Design the rear housing half of a 500 V busbar block, 135 mm wide, for dry cabinets. Measure x from the centre, y up from the lower edge, z from the back. A 35 mm rail lies with its front at z 5 and upper edge at y 69.5, lips 1 to 1.5 mm thick, pulling up to 245 N there; a sprung catch, sliding on z 7 with noses at x ±17.5 and a tail to the block's lower edge at x 4.6, holds the rail's lower edge. Three copper bars, 10 × 2 mm on edge, lie at y 79, 92 and 105, z 4 to 14. Their ends stand in sockets open to both sides, each closed in use by an expansion plug or an end cover. Nine copper branches, 5 mm wide, run from the bars at z 26 to plug towers on the front half, at x 0 and ±45 and 7.5 mm either side of each; a plug pushes each branch back with 35 N. The front half meets it at z 19, with 2.9 mm screws at (±45, 66) and (±29.4, 110.2). At x 0 and ±45 a contactor holder hangs on the lower edge by keys 13.5 mm either side, freed by finger. M4 screws at (±60, 12.4) and (±60, 58.5) get 1.5 N·m. 50,000 a year.

The half must insulate, grip a rail and flex at the lower edge, so I mould it in flame-retardant PA6-GF30, with outer walls of 1.5 to 1.8 mm. Two hooks, each 18 mm wide, reach 1.8 mm behind the upper lip; 245 N shared between them gives about 10 MPa, and twice that if one takes it alone. Windows above them let the mould form them without side cores, and a 30° bevel at their root holds either lip thickness to the channel floor within 0.05 mm at rest.

Each bar drops into slots that narrow from 2.5 to 2.3 mm, with a wall between phases. The screw bosses are blind and rise 2.5 mm past the joint, so they locate the front half and keep the screws away from live metal.

The M4 holes at y 58.5 hang over the rail channel. Three 3 mm beams and the side wall carry each screw's force across. For the contactor holder, each place has two keyed slots and a spring tab, which a rib stops after 2.1 mm at its head, at about 1 % strain.

CAD program (build123d, mm):

```python
"""Base."""

from functools import cache
from math import radians, tan
from build123d import *

PITCH = 45
PLACES = (-PITCH, 0, PITCH)
HALF = 1.5 * PITCH
SEAM, FACE = 19, 31
WALL, ROOF, RIB = 1.8, 2, 1.5
CORNER_R = 0.7
ROOM_R = 0.8
DRAFT = 0.5
LEAD = 0.5
PLAY, FLOAT = 0.2, 0.3  # between two mouldings, and where a long or a third piece adds its tolerance
STRIP_Y = 22.8
BACK_Y = 113.2
SLOPE_Y, SLOPE_RISE = 92, 3.5
BULKHEAD_Y = (71, 73)  # parts the live bays from the dead room
INSIDE = HALF - WALL
OVER = 2  # a cut runs this far out of the piece
OUT = HALF + OVER
CHANNEL_Y, CHANNEL_Z = (30, 69.5), 5
RAIL_RECESS, RAIL_SLOT, RAIL_REACH, RECESS_FOOT_Z = 35.6, 1.6, 1.8, 1.5
HOOK_W, HOOK_Z, HOOK_LAND, HOOK_EASE, HOOK_SEAT, SEAT_ANGLE, HOOK_WINDOW = 18, 0.5, 0.8, 0.2, 0.55, 30, 3
FLOOR_Z, LIP_Z, CATCH_Y = CHANNEL_Z + ROOF, CHANNEL_Z - RAIL_SLOT, CHANNEL_Y[1] - RAIL_RECESS
EDGE_Z, EDGE_Y, EDGE_X, FLARE = 28.5, 6.6, 55.5, 0.8
KEY_X, KEY_MOUTH_X, KEY_Y, KEY_Z = (11.4, 15.5), 14.3, (2.7, 5.8), 16.5
TAB_X, TAB_W, NOTCH_W, NOTCH_Y = 4.6, 5.4, 8.4, 8.3
ARM_Y = (2.8, 4.2)
ARM_ROOT = 5.3
BARB_Y, BARB_Z, HEAD_Y, HEAD_Z = 1.4, (22.3, 23), (4.6, 7.2), (26.5, 28.3)
SPINE_Y = 9.3  # a rib along the hollow back stops the tabs before they are overbent
PAD_X, PAD_Y, PAD_D, PAD_DEEP = -4.7, 3.5, 3.7, 0.2  # ejector pads at the outer places
FIX_X, FIX_Y, FIX_D, FIX_BOSS_D = 60, (12.4, 58.5), 4.5, 8.5
BEAM_T, BEAM_X, CROSS_T, TIE_Y = 3, (52.5, 57.5, 62.5), 2.2, (31, 66)
POCKET_W, POCKET_Z, POCKET_FLOOR, POCKET_RIM = 9.8, 21, 3, 1.4
SIDE_SLOTS = ((27, 29.3), (67.7, 70))
PHASE_PITCH, FIRST_BAR_Y = 13, 105
BAR_Y = [FIRST_BAR_Y - phase * PHASE_PITCH for phase in range(3)]
DIVIDER_Y = [y - PHASE_PITCH / 2 for y in BAR_Y[:2]]
DIVIDER_T, DIVIDER_X, DIVIDER_Z, DIVIDER_BEVEL = 1.8, 61.5, 22.3, 1.2
SOCKET_X, SOCKET_Y, SILL_Z = 57.2, (74.5, 111.7), 15
END_WALL_T, END_WALL_Z = 2.2, 30
SLIT_W = 1.6
SLIT_Z = 4
SILL_FOOT, LAP = 3.2, 2.5
BAYS = [(DIVIDER_Y[0] + DIVIDER_T / 2, BACK_Y - RIB),
        (DIVIDER_Y[1] + DIVIDER_T / 2, DIVIDER_Y[0] - DIVIDER_T / 2),
        (BULKHEAD_Y[1], DIVIDER_Y[1] - DIVIDER_T / 2)]
TOWER_HALF = 12.2
TOWER_Y = (113.7, 126.7)
LANE_PITCH = 7.5
LANES = (-LANE_PITCH, 0, LANE_PITCH)
CATCHES = (-17.5, 17.5)
SLIDE_Y, SLIDE_TRAVEL, SLIDE_H, SWING_ROOM = (31.3, 46.4), 3.4, 7.6, 7.7
PLATE_W = 54
PLATE_T = 2
TONGUE_W = 10
GUIDE_H = 4
NOSE_W = 10
NOSE_Z = 0
TAIL_W = 7.4
TAIL_T = 2.2
CRADLE_GAP = 5.6
CHEEK_L = 4
WELL_AT = (PITCH, 66)
NOOK_AT = (29.4, 110.2)
PILOT_D = 2.5
PILOT_Z = 7
PILOT_BOSS_D = 6.2
NECK_D, NECK_Z = 5.8, SEAM + LAP
COPPER_T = 2
BAR_Z = (4, 14)
BAR_STEP = 1
BRANCH_W = 5
RUN_Z = 26


def about(middle, size):
    return middle - size / 2, middle + size / 2


def lean(height):
    return height * tan(radians(DRAFT))


def drafted(sketch, z):
    """The sketch extruded from z[0] to z[1], narrowing by the draft on its way."""
    with BuildPart() as part:
        extrude(Pos(Z=z[0]) * sketch, z[1] - z[0])
        draft(part.faces().sort_by(Axis.Z)[1:-1], Plane((0, 0, z[0]), z_dir=(0, 0, z[1] - z[0])), DRAFT)
    return part.solid()


def block(x, y, z, r=0):
    size = x[1] - x[0], y[1] - y[0]
    with BuildSketch() as sketch, Locations((sum(x) / 2, sum(y) / 2)):
        RectangleRounded(*size, r) if r else Rectangle(*size)
    return drafted(sketch.sketch, z)


def room(x, y, z):
    """A block with its corners and its far end rounded."""
    solid = block(x, y, z)
    mouth = solid.faces().sort_by(Axis.Z)[0 if z[1] > z[0] else -1]
    return solid.fillet(ROOM_R, solid.edges() - mouth.edges())


def post(at, d, z, reach=0, way=0):
    """A round post, or one drawn out by reach in the direction way."""
    with BuildSketch() as sketch, Locations(Location(at, way)):
        SlotCenterPoint((reach / 2, 0), (0, 0), d) if reach else Circle(d / 2)
    return drafted(sketch.sketch, z)


def flare(x, z):
    """The bevelled mouth of a slot in the lower edge."""
    with BuildSketch() as sketch, Locations((sum(x) / 2, FLARE)):
        Trapezoid(x[1] - x[0] + 4 * FLARE, 2.5 * FLARE, 45, align=(Align.CENTER, Align.MAX))
    return drafted(sketch.sketch, z)


def bevelled(solid, size, way):
    """The solid with a bevel on the top edge that lies furthest that way."""
    return solid.chamfer(size, None, [solid.edges().group_by(Axis.Z)[-1].sort_by(Axis((0, 0, 0), way))[-1]])


def pointed(solid, end, along):
    """The solid with lead-ins on the edges of its lower (0) or upper (-1) end that run along an axis."""
    return solid.chamfer(LEAD, None, solid.edges().group_by(Axis.Z)[end].filter_by(along))


def across(points, x):
    """An outline in y and z, extruded over the span x."""
    with BuildPart() as part:
        with BuildSketch(Plane.YZ.offset(x[0])):
            Polygon(*points, align=None)
        extrude(amount=x[1] - x[0], dir=(1, 0, 0))
    return part.part


def both(*solids):
    return [*solids, *(solid.mirror(Plane.YZ) for solid in solids)]


def each(places, *solids):
    return [Pos(x) * solid for x in places for solid in solids]


def cut(solids):
    add(solids, mode=Mode.SUBTRACT)


def slope(rise=0):
    """The wedge under the back, which lifts toward the towers so that the block can be tilted onto the rail."""
    end = SLOPE_Y + 2 * (BACK_Y - SLOPE_Y)
    return across([(SLOPE_Y, rise), (end, rise + 2 * SLOPE_RISE), (end, -OVER), (SLOPE_Y, -OVER)], (-OUT, OUT))


@cache
def base_outside():
    with BuildPart() as part:
        add(block((-HALF, HALF), (0, SOCKET_Y[1]), (SEAM, 0), CORNER_R))
        add(block((-SOCKET_X, SOCKET_X), (SOCKET_Y[0], BACK_Y), (SEAM, 0)))
        cut(slope())
        # The strip along the lower edge rises to the face
        add(block((-HALF, HALF), (0, STRIP_Y), (SEAM, FACE), CORNER_R))
        # Shelves shut the towers from behind
        add(each(PLACES, block((-TOWER_HALF, TOWER_HALF), (BACK_Y - RIB, TOWER_Y[1]), (SEAM, SEAM - WALL))))
        # Brackets carry the laps behind the sockets' end walls
        add(both(block((SOCKET_X - RIB, SOCKET_X + PLAY + RIB), (SOCKET_Y[1] - RIB, SOCKET_Y[1] + LAP), (SEAM, SEAM - WALL))))
    return part.part


def tail_groove():
    return block(about(TAB_X, TAIL_W + 4 * PLAY), (-OVER, CHANNEL_Y[0]), (0, NOSE_Z + TAIL_T + FLOAT))


@cache
def base_back_rooms():
    left, right = about(TAB_X, NOTCH_W + RIB / 2)
    with BuildPart() as part:
        # The strip is cored from the back
        add(room((-INSIDE, INSIDE), (WALL, STRIP_Y - WALL), (0, FACE - ROOF)))
        add(room((-INSIDE, INSIDE), (STRIP_Y, CHANNEL_Y[0] - RIB), (0, CHANNEL_Z)))
        # Walls stay under its edge and round its keyways, notches and pockets
        cut(block((-OUT, OUT), (0, EDGE_Y + RIB), (FACE, EDGE_Z - ROOF)))
        cut(block((-OUT, OUT), (SPINE_Y, SPINE_Y + RIB), (FACE, 0)))
        cut(each(PLACES, *both(block((KEY_X[0] - WALL, KEY_X[1] + WALL), (0, KEY_Y[1] + WALL), (FACE, KEY_Z - WALL)))))
        cut(each(PLACES, block(about(left, ROOF), (0, STRIP_Y), (FACE, 0)), block(about(right, ROOF), (0, SPINE_Y + RIB), (FACE, 0))))
        cut(both(post((FIX_X, FIX_Y[0]), POCKET_W + 2 * WALL, (FACE, POCKET_Z - POCKET_FLOOR), reach=POCKET_W)))
        cut(block((PITCH + right, FIX_X), (KEY_Y[1], SPINE_Y + RIB), (FACE, POCKET_Z - POCKET_FLOOR)))
        cut(both(post((FIX_X, FIX_Y[0]), FIX_BOSS_D, (POCKET_Z, 0))))
        # Rail channel
        add(block((-OUT, OUT), CHANNEL_Y, (0, CHANNEL_Z)))
        # Shoulders beside the slide's noses narrow it to the rail
        cut(both(block(about(CATCHES[1] + HOOK_W / 2, ROOF), (CHANNEL_Y[0] - RIB / 2, CATCH_Y), (CHANNEL_Z, RECESS_FOOT_Z))))
        # The fixing holes widen toward the back
        add(both(*(post((FIX_X, y), FIX_D + 2 * lean(z), (0, z)) for y, z in zip(FIX_Y, (POCKET_Z, SEAM)))))
    return part.part


@cache
def base_middle_room():
    tall, low = (FLOOR_Z, SEAM), (FLOOR_Z, FLOOR_Z + GUIDE_H)
    side, tongue = PLATE_W / 2 + FLOAT, TONGUE_W / 2 + PLAY
    front, cheek = SLIDE_Y[1], (STRIP_Y - RIB, STRIP_Y + CHEEK_L)
    window = SLIDE_Y[0] - SLIDE_TRAVEL, SLIDE_Y[0] + SWING_ROOM
    with BuildPart() as part:
        # The dead room over the rail, with its ribs and bosses
        add(room((-INSIDE, INSIDE), (STRIP_Y, BULKHEAD_Y[0]), (SEAM, FLOOR_Z)))
        cut(both(block(about(PITCH, RIB), (STRIP_Y - RIB, BULKHEAD_Y[1]), tall)))
        cut(both(post(WELL_AT, PILOT_BOSS_D, tall), post((FIX_X, FIX_Y[1]), FIX_BOSS_D, tall)))
        # The rail's channel stays clear under the upper fixing screws, M4 at 1.5 Nm. Three beams carry each across it,
        # and a cross rib and two ties make the slotted side wall a fourth
        cut(both(*(block(about(x, BEAM_T), (STRIP_Y - RIB, BULKHEAD_Y[1]), tall) for x in BEAM_X)))
        cut(both(block((PITCH, HALF), about(FIX_Y[1], CROSS_T), tall), *(block((BEAM_X[-1], HALF), about(y, RIB), tall) for y in TIE_Y)))
        # Guides for the slide's plate and tongue, the second pair also its stop, and cheeks and a saddle that seat each spring
        cut(both(block((side, side + RIB), (STRIP_Y - RIB, front), low), block((tongue, tongue + RIB), (front, BULKHEAD_Y[1]), tall)))
        cut(each(CATCHES, *both(block((CRADLE_GAP / 2, CRADLE_GAP / 2 + RIB), cheek, (FLOOR_Z, FLOOR_Z + SLIDE_H)))))
        cut(each(CATCHES, block(about(0, RIB), cheek, (FLOOR_Z, FLOOR_Z + PLATE_T))))
        # Windows for the slide's noses and tail, whose ends are its other stop, and windows over the fixed hooks
        add(each(CATCHES, block(about(0, NOSE_W + 4 * PLAY), window, (FLOOR_Z, 0))))
        add(block(about(TAB_X, TAIL_W + 4 * PLAY), window, (FLOOR_Z, 0)))
        add(each(CATCHES, block(about(0, HOOK_W + 2 * PLAY), (CHANNEL_Y[1] - HOOK_WINDOW, CHANNEL_Y[1] + PLAY), (FLOOR_Z, LIP_Z - HOOK_EASE))))
    return part.part


@cache
def base_bays():
    end = SOCKET_Y[1] - END_WALL_T
    with BuildPart() as part:
        # A walled bay for each bar, and at its ends the sockets, open to the side above a sill
        for near, far in BAYS:
            add(block((RIB - SOCKET_X, SOCKET_X - RIB), (near, far), (SEAM, RIB), ROOM_R))
            add(both(block((SOCKET_X, HALF - RIB), (near, min(far, end)), (SEAM, RIB)),
                     block((DIVIDER_X, OUT), (max(near, SOCKET_Y[0]), min(far, end)), (SEAM, SILL_Z))))
        # The middle sill thickens inward to its foot
        wedge = [(HALF, 0), (HALF, SILL_Z), (HALF - RIB, SILL_Z), (HALF - SILL_FOOT, 0)]
        cut(both(Pos(Y=BAR_Y[1]) * Rot(Z=-90) * across(wedge, about(0, PHASE_PITCH))))
        # Two slits part it from the dividers
        near, far = BAYS[1]
        add(both(*(block((DIVIDER_X, OUT), y, (SEAM, SLIT_Z)) for y in ((near, near + SLIT_W), (far - SLIT_W, far)))))
        # The sloping floor, the bosses for the nook screws, and slotted seats for the bars
        cut([slope(RIB), *both(post(NOOK_AT, PILOT_BOSS_D, (0, SEAM)))])
        cut(both(block(about(PITCH / 2, RIB), (BULKHEAD_Y[0], BACK_Y), (0, BAR_Z[1]))))
        for y in BAR_Y:
            slot = about(y, COPPER_T + 2 * FLOAT)
            add([block((-PITCH, PITCH), slot, (SEAM, BAR_Z[0])), block((-DIVIDER_X, DIVIDER_X), slot, (SEAM, BAR_Z[0] + BAR_STEP))])
    return part.part


@cache
def base_front_cuts():
    notch, mouth, keyed = about(TAB_X, NOTCH_W), (KEY_X[0], KEY_MOUTH_X), (FACE, KEY_Z)
    with BuildPart() as part:
        # The step along the lower edge, and the pockets at its ends
        add([block((-OUT, OUT), (-OVER, EDGE_Y), (FACE, EDGE_Z)), *both(block((EDGE_X, OUT), (0, FIX_Y[0]), (FACE, EDGE_Z)))])
        add(both(post((FIX_X, FIX_Y[0]), POCKET_W, (FACE, POCKET_Z), reach=POCKET_W)))
        add(both(block((HALF - POCKET_RIM, OUT), about(FIX_Y[0], POCKET_W), (FACE, POCKET_Z - POCKET_RIM))))
        # Keyways, and the notches for the tabs
        add(each(PLACES, *both(block(KEY_X, KEY_Y, keyed), block(mouth, (-OVER, KEY_Y[1]), keyed), flare(mouth, keyed))))
        add(each(PLACES, block(notch, (-OVER, NOTCH_Y), (FACE, 0)), flare(notch, (FACE, 0))))
        # Side slots and ejector pads
        add(both(*(block((INSIDE - RIB, OUT), y, (SEAM, FLOOR_Z)) for y in SIDE_SLOTS)))
        add(each(PLACES[::2], post((PAD_X, PAD_Y), PAD_D, (EDGE_Z, EDGE_Z - PAD_DEEP))))
    return part.part


def tab():
    """The spring tab of one place: a root bar across the notch, an arm, and a ramped head with a barb."""
    front, back = ARM_Y[0] - lean(BARB_Z[0]), ARM_Y[1] + lean(BARB_Z[0])
    outline = [(ARM_Y[0], 0), (ARM_Y[1], 0), (back, BARB_Z[0]), (HEAD_Y[1], HEAD_Z[0]), (HEAD_Y[1], HEAD_Z[1]),
               (HEAD_Y[0], HEAD_Z[1]), (BARB_Y, BARB_Z[1]), (BARB_Y, BARB_Z[0]), (front, BARB_Z[0])]
    with BuildPart() as part:
        add(across(outline, about(0, NOTCH_W + RIB)))
        cut(both(block((TAB_W / 2 - lean(FACE), NOTCH_W), (-OVER, STRIP_Y), (FACE, ARM_ROOT))))
    return Pos(TAB_X) * part.part


wall, tip, end = CHANNEL_Y[1], CHANNEL_Y[1] - RAIL_REACH, (SOCKET_X + PLAY, HALF)
with BuildPart() as base:
    add(base_outside())
    for rooms in (base_back_rooms(), base_middle_room(), base_bays(), base_front_cuts()):
        cut(rooms)
    add(each(PLACES, tab()))
    cut(tail_groove())
    # Fixed hooks for the upper lip of the rail, eased so that it enters while the block is tilted.
    # A bevel at their root seats a lip of 1 or 1.5 against the floor
    mouth, seat = LIP_Z - HOOK_EASE, LIP_Z + HOOK_SEAT
    hook = [(wall, seat), (wall - HOOK_SEAT * tan(radians(SEAT_ANGLE)), LIP_Z), (tip, mouth), (tip, mouth - HOOK_LAND),
            (wall - PLAY, HOOK_Z), (wall + RIB, HOOK_Z), (wall + RIB, seat)]
    add(each(CATCHES, across(hook, about(0, HOOK_W))))
    # The stepped end wall and the raised dividers of the sockets
    for thick, top in ((END_WALL_T, DIVIDER_Z), (WALL, END_WALL_Z)):
        add(both(block(end, (SOCKET_Y[1] - thick, SOCKET_Y[1]), (SEAM, top), CORNER_R)))
    for y in DIVIDER_Y:
        add(both(bevelled(block((DIVIDER_X, HALF), about(y, DIVIDER_T), (SEAM, DIVIDER_Z)), DIVIDER_BEVEL, (1, 0, 0))))
    # Laps cover the seam behind each end wall, and between the last bay and the side window
    add(both(block((end[0], end[0] + RIB), (SOCKET_Y[1] - RIB, SOCKET_Y[1] + LAP), (SEAM, RUN_Z))))
    add(both(pointed(block((SOCKET_X + LEAD, INSIDE - LEAD), (BULKHEAD_Y[0], BULKHEAD_Y[1] - FLOAT), (SEAM, NECK_Z)), -1, Axis.X)))
    # Posts stop the branches under the push of a plug
    add(each(PLACES, *each(LANES, pointed(block(about(0, BRANCH_W), (BACK_Y - RIB, BACK_Y), (SEAM, RUN_Z - PLAY)), -1, Axis.Y))))
    # The screw bosses rise into the cover: they locate it, and keep the screws over 8 from live metal along the joint
    for at in (WELL_AT, NOOK_AT):
        add(both(pointed(post(at, NECK_D, (SEAM, NECK_Z)), -1, GeomType.CIRCLE)))
        cut(both(post(at, PILOT_D, (NECK_Z, PILOT_Z))))

result = base.part
```
